A pump motor hangs inside the sealed hull of a pool robot. This part holds it and carries away its heat, as the hull's air cools poorly. The datum is the motor's axis and its mounting face, in mm.

- Motor: 42 across, 450 g with its shaft, pilot 22, four M3 screws on a circle of 32. It sheds 12 W.
- Hull roof: four bosses at x ±12, y ±34, 2 above the mounting face, for 2.9 screws from below.
- Cooled wall: plastic, 4 thick, with water behind it. Its inner face is at x = -25.8, 2 below the mounting face, and leans 1 degree away from the motor going down. It is flat for 170 across and 65 down.
- A thermal pad, 156 x 52 x 1.5, goes between, squeezed by 0.4.
- 3,000 a year.

Heat decides this plate, since 450 g is nothing for it. The plastic wall is the bottleneck: at 0.25 W/m K, 12 W through the pad's 156 x 52 mm costs about 24 K. A wing only as wide as the motor's seat, 82 mm, would cost about 45 K. So the wing spreads to 160 mm and runs 60 mm down.

Aluminium 5052 conducts well and bends without cracking. At 2 mm thick it is laser-cut in one piece and bent once, with an inside radius of 2 mm. The bend is 89 degrees, not 90, so that the wing lies parallel to the leaning wall and presses the pad evenly. The wing passes the motor's side by 1.7 mm at the top, and by more below.

The seat has a 22.2 mm hole for the pilot and eight 3.4 mm holes, four for the motor and four for the roof. The corners are rounded.

The part in CadQuery (millimetres):

```python
"""Motor plate."""

import math
import cadquery as cq

DRAFT = 1
TURBINE_X = 86
HULL_WALL = 4
RIM_Z = 140
GASKET_T = 3
LID_Z = RIM_Z + GASKET_T
HUMP_X = 55
MOTOR_Z = 212
MOTOR_PCD = 32
MOTOR_PILOT = 22
PLATE, PLATE_SCREWS = (40, 82, 2), [(x, y) for x in (-12, 12) for y in (-34, 34)]
WING, WING_BEND_R, GAP_PAD, PAD_SQUEEZE = (160, 60), 2, (156, 52, 1.5), 0.4


def tan(degrees):
    return math.tan(math.radians(degrees))


WING_X = HUMP_X + HULL_WALL + (MOTOR_Z - WING_BEND_R - LID_Z + 1) * tan(DRAFT) + GAP_PAD[2] - PAD_SQUEEZE + PLATE[2] + WING_BEND_R - TURBINE_X


def make_plate():
    return (
        cq.Workplane("XY", origin=(WING_X, 0, 0))
        .box(PLATE[0] / 2 - WING_X, PLATE[1], PLATE[2], centered=(False, True, False))
        .edges("|Z and >X")
        .fillet(5)
        .faces(">Z")
        .workplane(origin=(0, 0, 0))
        .hole(MOTOR_PILOT + 0.2)
        .polarArray(MOTOR_PCD / 2, 45, 360, 4)
        .hole(3.4)
        .pushPoints(PLATE_SCREWS)
        .hole(3.4)
    )


def make_bend():
    return (
        cq.Workplane("YZ", origin=(WING_X, 0, -WING_BEND_R))
        .moveTo(0, WING_BEND_R + PLATE[2] / 2)
        .rect(PLATE[1], PLATE[2])
        .revolve(90 - DRAFT, (0, 0), (-1, 0))
    )


def make_wing():
    """From the bend's end toward -x."""
    neck = 5
    neck_plate = (
        cq.Workplane("XY")
        .moveTo(-(neck + 1) / 2, 0)
        .rect(neck + 1, PLATE[1])
        .extrude(PLATE[2])
    )
    wing = (
        cq.Workplane("XY")
        .moveTo(-(WING[1] + neck) / 2, 0)
        .rect(WING[1] - neck, WING[0])
        .extrude(PLATE[2])
        .edges("|Z")
        .fillet(5)
        .union(neck_plate)
        .edges("|Z")
        .edges(
            cq.selectors.BoxSelector(
                (-neck - 0.1, -PLATE[1] / 2 - 0.1, 0),
                (-neck + 0.1, PLATE[1] / 2 + 0.1, PLATE[2]),
            )
        )
        .fillet(2)
    )
    return wing.rotate(
        (0, 0, -WING_BEND_R), (0, -1, -WING_BEND_R), 90 - DRAFT
    ).translate((WING_X, 0, 0))


result = make_plate().union(make_bend()).union(make_wing())
```
